A cover for a toy robot's chest, which also holds the power button. Origin on the floor between the feet; x left, y back, z up, in mm.
- Chest surface, (y, z): (−34.1, 74), (−31.3, 99.5), (−23.6, 114.2), (0, 120.7); at x ±34 it lies 4.2 farther back and 2 lower. Wall 1.8. Slots 4.3 wide, 3.4 high, lower edges at x ±14, z 78 and x ±21.5, z 89.
- To be hidden: holes at x ±21.6, z 80 and 99; a 35 x 30 window about z 99; two screws in the roof at x ±21, y −7.7.
- Neck: 6.4 feet at x ±9.6, y 0, standing at z 121.6, with 2 mm screws; lead 12.4 x 5 between.
- Button: at y −31.7, z 103, facing 20° upward. Lugs 0.8 thick, 5.5 wide, 19.2 and 13.7 across, need 1.2 travel. Glued rim 20 x 14.5, corners 4.5, 1.8 deep. Behind it stands the main board, front face at y −24.4, to be cleared by 1.2.
- No visible screws; removable only with a tool. 100,000 a year.

With no screws allowed in sight, the panel hangs on four hooks. They enter the slots 1.7 mm high and drop, and their toes then reach 1.4 mm down behind the chest wall. The neck's screws pass through the panel's top and stop it from rising again, so it comes off only with a tool.

It is an ABS moulding, 1.4 mm thick, that follows the chest. Under the neck's feet a recess leaves a floor of about 0.9 mm, which the screws clamp to the roof.

The button's pocket is open to the front. The button goes in first, and the rim is glued over its lugs into a seat 1.8 mm deep. Ledges 3.8 mm behind the face, at the two side lugs and the lower one, keep the button from falling inward and leave the 1.2 mm of travel. The top lug has no ledge, because the pocket is cut off there to clear the main board.

The mould opens forward; one slide forms the neck's seats and another the throats of the hooks.

CAD program (CadQuery, mm):

```python
"""Chest panel."""

import math
import cadquery as cq

DRAFT = 0.6
PLAY = 0.1
CLEAR_D = 2.3
TUBE_D = 6.6
LEAD_IN = 0.3
GATE_SCAR = 0.5
NECK_SCREW_X = 9.6
NECK_HOLE_W, NECK_HOLE_D = 12.4, 5  # passes the head's plug
TORSO_WALL = 1.8
TORSO_HALF = 34
CHEST = [  # y, z on the centre line
    (-34.8, 53), (-34.1, 74), (-33, 89), (-31.3, 99.5), (-27.6, 109), (-23.6, 114.2),
    (-17.6, 118.2), (-10, 120.1), (0, 120.7), (15, 120.95), (34, 121.25),
]
CHEST_SAG = (4.2, 2)  # how far chest and top fall away at the sides
TORSO_TOP = CHEST[8][1]
PANEL_T, PANEL_HALF, PANEL_Z, PANEL_R, PANEL_END_Y, PANEL_BEVEL = 1.4, 26.5, 73.5, 8, 22, 0.9
PANEL_DRAFT = 3  # of its openings at the neck
PANEL_HOOKS = [(s * x, z) for x, z in ((14, 78), (21.5, 89)) for s in (1, -1)]  # x, and z of the lower edge of each hook's slot
PANEL_HOOK_W, PANEL_HOOK_T, PANEL_TOE, PANEL_DROP = 4, 1.1, 1.4, 1.7  # the panel is pushed on, and down by the drop
BUTTON_Z, BUTTON_Y, BUTTON_TILT = 103, -31.7, 20
RIM_W, RIM_H, RIM_R, RIM_T, RIM_SEAT = 20, 14.5, 4.5, 1.1, 1.8
BUTTON_LUG_W, BUTTON_LUG_T, BUTTON_ROOM, BUTTON_LEDGE_T = 5.5, 0.8, 1.2, 0.9  # its four lugs travel behind the rim; all but the top one have a ledge of the panel behind them
BUTTON_LEDGE = RIM_SEAT + BUTTON_LUG_T + BUTTON_ROOM
BOARD_T = 1.2
BOARD_Y = -23.2
BOARD_FRONT_Y = BOARD_Y - BOARD_T
X, Y, Z = cq.Vector(1, 0, 0), cq.Vector(0, 1, 0), cq.Vector(0, 0, 1)


def sin(degrees):
    return math.sin(math.radians(degrees))


def cos(degrees):
    return math.cos(math.radians(degrees))


def tan(degrees):
    return math.tan(math.radians(degrees))


def facing(side, origin):
    """An upright plane that looks backward (+1) or forward (-1); its second coordinate is z."""
    return cq.Plane(origin=origin, xDir=(-side, 0, 0), normal=(0, side, 0))


def beyond(point, way, size=300):
    """All that lies past a plane."""
    return cq.Workplane(cq.Plane(origin=point, normal=way)).rect(size, size).extrude(size)


def rounded_prism(plane, w, h, r, length, draft=0):
    outline = cq.Sketch().rect(w, h).vertices().fillet(r)
    return cq.Workplane(plane).placeSketch(outline).extrude(length, taper=draft)


def chest_body(inset=0):
    """The crowned chest and shoulders, wider and deeper than the torso."""
    line = cq.Edge.makeSpline([cq.Vector(0, y, z) for y, z in CHEST])
    points = [line.positionAt(k / 30) + line.tangentAt(k / 30).cross(X) * inset for k in range(31)]
    corner = cq.Vector(0, points[-1].y, points[0].z)
    profile = cq.Wire.assembleEdges([
        cq.Edge.makeSpline(points, parameters=list(range(31))),
        cq.Edge.makeLine(points[-1], corner),
        cq.Edge.makeLine(corner, points[0]),
    ])
    reach = 1.3
    return cq.Solid.makeLoft([
        profile.moved(cq.Location(cq.Vector(
            s * reach * TORSO_HALF, (s * reach) ** 2 * CHEST_SAG[0], -((s * reach) ** 2) * CHEST_SAG[1]
        )))
        for s in (-1, 0, 1)
    ])


NECK_SEAT_Z = TORSO_TOP + 0.9


def button_plane(depth):
    """Parallel to the chest at the power button, so far behind the panel's face; it looks inward."""
    way = cq.Vector(0, cos(BUTTON_TILT), -sin(BUTTON_TILT))
    return cq.Vector(0, BUTTON_Y, BUTTON_Z) + way * depth, way


def button_slab(grow, front, back, size=(RIM_W, RIM_H, RIM_R), draft=DRAFT):
    """The rim's outline, grown, between two such planes; it narrows forward by the draft."""
    (w, h, r), grow = size, grow + 10 * tan(draft)
    plane = facing(-1, (0, BUTTON_Y + 12, BUTTON_Z))
    tube = rounded_prism(plane, w + 2 * grow, h + 2 * grow, r + grow, 22, draft)
    return tube.intersect(beyond(*button_plane(front))).cut(beyond(*button_plane(back)))


def button_lugs(grow, front, back, draft):
    """Two bars, whose ends are the lugs at the button's sides, top and bottom."""
    return [button_slab(grow, front, back, size, draft) for size in ((RIM_W - 0.8, BUTTON_LUG_W, 1), (BUTTON_LUG_W, RIM_H - 0.8, 1))]


def neck_way(z, reach, draft=0):
    """For the head's lead, through the roof and the chest panel."""
    return rounded_prism(cq.Plane(origin=(0, 0, z)), NECK_HOLE_W, NECK_HOLE_D, 1, reach, -draft)


def panel_neck_ways(reach=10):
    """A seat for the neck's feet, holes for its screws, and the way for the head's lead."""
    seat = (
        cq.Workplane("XY", origin=(0, 0, NECK_SEAT_Z))
        .slot2D(2 * NECK_SCREW_X + TUBE_D, TUBE_D)
        .extrude(reach, taper=-PANEL_DRAFT)
    )
    holes = [
        cq.Workplane("XY", origin=(x, 0, TORSO_TOP - 0.4)).circle(CLEAR_D / 2).extrude(3, taper=-PANEL_DRAFT)
        for x in (NECK_SCREW_X, -NECK_SCREW_X)
    ]
    return [seat, neck_way(TORSO_TOP - 0.4, 3, PANEL_DRAFT), *holes]


def behind_chest(x, z):
    """The point of the chest wall's inner face there, and the level way inward from it."""
    inside = chest_body(TORSO_WALL)
    start = cq.Vector(x, -60, z)
    line = cq.Edge.makeLine(start, cq.Vector(x, 0, z)).intersect(inside)
    point = min((v.Center() for v in line.Vertices()), key=lambda p: p.y)
    normal = inside.facesIntersectedByLine(start, Y)[0].normalAt(point)
    return point, cq.Vector(-normal.x, -normal.y, 0).normalized()


def panel_hook(x, z):
    """A stem that passes its slot, and a toe that goes down behind the wall; the toe's slope draws the panel tight."""
    edge, way = behind_chest(x, z)
    face, throat = PLAY / 2, PANEL_DROP - PANEL_TOE
    outline = [(-4, throat), (face, throat), (face, -0.3), (face + LEAD_IN, -PANEL_TOE), (face + PANEL_HOOK_T, -PANEL_TOE),
               (face + PANEL_HOOK_T, throat + PANEL_HOOK_T - 0.1), (-4, throat + PANEL_HOOK_T + 0.2)]
    along = way.cross(Z) * PANEL_HOOK_W
    hook = (
        cq.Workplane(cq.Plane(origin=edge - along, xDir=way, normal=along))
        .polyline(outline)
        .close()
        .extrude(2 * PANEL_HOOK_W)
    )
    sides = cq.Workplane(facing(1, (x, edge.y - 3, z))).rect(PANEL_HOOK_W, 8).extrude(6, taper=DRAFT)
    return hook.intersect(sides)


# It hangs in the chest on four hooks, and the neck's two screws lock it there
panel = cq.Workplane(obj=chest_body(-PANEL_T)).intersect(
    rounded_prism(facing(-1, (0, PANEL_END_Y, PANEL_Z + 50)), 2 * PANEL_HALF, 100, PANEL_R, 70)
)

# the bevel is wide on the panel's face and narrow on its sides;
# chamfer measures its first length on the first of an edge's two faces
face = max(panel.faces("%BSPLINE").vals(), key=lambda f: f.Area())
rim = [e for e in face.Edges() if e.Center().y < PANEL_END_Y - 1]
bevel = (2 * PANEL_BEVEL, PANEL_BEVEL)
if not rim[0].ancestors(panel.val(), "Face").Faces()[0].isSame(face):
    bevel = bevel[::-1]
panel = panel.newObject(rim).chamfer(*bevel)

panel = panel.cut(cq.Workplane(obj=chest_body(-0.04)))
skin = cq.Workplane(obj=chest_body(-PANEL_T / 2))
for x, z in PANEL_HOOKS:
    panel = panel.union(panel_hook(x, z).intersect(skin))

# the button's pocket, which the rim shuts from the front
panel = panel.union(
    button_slab(1.3, -3, BUTTON_LEDGE + BUTTON_LEDGE_T, draft=-DRAFT)
    .intersect(skin)
    .cut(beyond((0, BOARD_FRONT_Y - 1.2, 0), Y))
)
for tool in (
    button_slab(PLAY, -5, RIM_SEAT, draft=-DRAFT),
    button_slab(PLAY - RIM_T, -5, 10, draft=-DRAFT),
    *button_lugs(GATE_SCAR + PLAY / 2, 1, BUTTON_LEDGE, -DRAFT),
    *panel_neck_ways(),
):
    panel = panel.cut(tool)

result = panel
```
